- This part locks a plug-on module to a board by itself and lets go when a screwdriver pushes it toward +y.
- Datum: centre of the housing's back, z into the housing. The board's 1.6 mm face plate ends at z = −1.8.
- Latching slots in the plate: 2.7 wide, at x = ±11.25, with edges to hook behind at y = −32.8 and 25.4.
- Housing: inner face at z = 1.5, with room to z = 4.1, and to 6.2 beyond y = 31. Slots of 2.4 × 10.5 are centred at y = −30.4 and 27.8; guides are 8.4 apart; a stop for shoulders is at y = −71.
- The screwdriver's notch is 6.2 wide and ends at y = −69.8.
- A spring, 4.5 in diameter, pushes toward −y from y = 36 with 10 to 15 N.
- Up to 0.4 mm lift while plugging in.
- Holds 200 N over four hooks; 20,000 a year.

Four hooks must move as one, so they stand on a single moulding: a spine 8 × 2.4 mm with two cross arms. PA6-GF30 V0 is stiff enough and insulates.

Each hook is 2 mm thick and its nose reaches 2 mm behind the plate. Under 50 N the stem, 4.65 mm deep, sees about 5 MPa tension and 23 MPa bending. The nose's holding face slopes 10 degrees, so the spring wedges it tight and a pull does not push it back. Its last 0.6 mm is a steeper lead-in, which still catches when the slide is lifted 0.4 mm. A ramp of about 35 degrees to the way in opens the latch on entry.

The tail shows in the notch, 2.5 mm from its end, so the screwdriver can push it past the 2 mm that frees the noses. Shoulders stop the slide at rest. At the other end a raised block seats the spring.

The model, in CadQuery:

```python
"""Latch slide. Four hooks on one spine; a screwdriver in the notch pushes its tail against the spring."""

import cadquery as cq

LENGTH = 160
DRAFT = 0.5
SIDES = (-1, 1)
PLAY = 0.2
SLOT_PITCH = 4.5
BOARD_T = 1.6
BLADE_X = 2.5 * SLOT_PITCH
GUARD_H = 11.6
HOOK_YS, HOOK_SLOT = (-30.4, 27.8), (2.4, 10.5)
PLATE = 1.5
MARK = 0.2
NOTCH_W = 6.2
NOTCH_END = -69.8
NOTCH_SAG = 1
TAIL_SHOWN = 2.7
SLIDE_Z, SLIDE_T, SPINE_W, STROKE = PLATE, 2.4, 8, 3
SLIDE_STOP, SLIDE_END, ARM_L = -71, 36, 6
HOOK_T, HOOK_FRONT = 2, -2.4
HOOK_BACK = HOOK_SLOT[1] / 2 - STROKE
HOOK_ROOT, HOOK_KNEE = -(MARK + BOARD_T + 0.05), -(MARK + BOARD_T + 0.3)
HOOK_TIP = -(MARK + BOARD_T + 2 * PLAY + 0.35)  # a lead-in, so that the noses catch while the ramps keep the slide lifted
HOOK_HEAD = [(HOOK_FRONT, HOOK_ROOT), (-3.8, HOOK_KNEE), (-4.4, HOOK_TIP), (-4.4, -2.9), (-2, -6.4), (-0.9, -6.8), (1.6, -3.2), (HOOK_BACK, -0.5)]
SPRING_D = 4.5


def level(z):
    return cq.Workplane("XY", origin=(0, 0, z))


def backward(z):
    """The plane at depth z that faces the board."""
    return cq.Workplane(cq.Plane((0, 0, z), (-1, 0, 0), (0, 0, -1)))


def pairs(x, ys):
    return [(s * x, y) for s in SIDES for y in ys]


def notch_plan(plane, end, width=NOTCH_W):
    """The round-ended notch in which a screwdriver reaches the slide."""
    return (
        plane.moveTo(width / 2, end - NOTCH_SAG)
        .threePointArc((0, end), (-width / 2, end - NOTCH_SAG))
        .lineTo(-width / 2, -LENGTH / 2 - PLAY)
        .lineTo(width / 2, -LENGTH / 2 - PLAY)
        .close()
    )


slide = (
    level(SLIDE_Z)
    .pushPoints([(0, y + HOOK_FRONT + ARM_L / 2) for y in HOOK_YS])
    .rect(2 * BLADE_X + HOOK_T, ARM_L)
    .extrude(SLIDE_T)
)
for width, y0, y1 in ((NOTCH_W - 3 * PLAY, SLIDE_STOP - TAIL_SHOWN, SLIDE_STOP), (SPINE_W, SLIDE_STOP, HOOK_YS[1]), (SPRING_D, HOOK_YS[1], SLIDE_END)):
    slide = slide.union(level(SLIDE_Z).center(0, (y0 + y1) / 2).rect(width, y1 - y0).extrude(SLIDE_T))
slide = slide.cut(notch_plan(level(SLIDE_Z), NOTCH_END - TAIL_SHOWN + PLAY).extrude(SLIDE_T))

# seat of the spring
slide = slide.union(
    level(SLIDE_Z + SLIDE_T)
    .center(0, SLIDE_END - PLATE / 2)
    .rect(SPRING_D, PLATE)
    .extrude(SPRING_D - SLIDE_T)
)

# hooks: a side profile, thinned toward its tip
hook = (
    cq.Workplane("YZ")
    .polyline([(HOOK_FRONT + 0.05, SLIDE_Z), *HOOK_HEAD, (HOOK_BACK, SLIDE_Z)])
    .close()
    .extrude(HOOK_T, both=True)
    .intersect(backward(SLIDE_Z).rect(HOOK_T, HOOK_SLOT[1]).extrude(GUARD_H, taper=DRAFT))
)
for x, y in pairs(BLADE_X, HOOK_YS):
    slide = slide.union(hook.translate((x, y, 0)))

result = slide
```
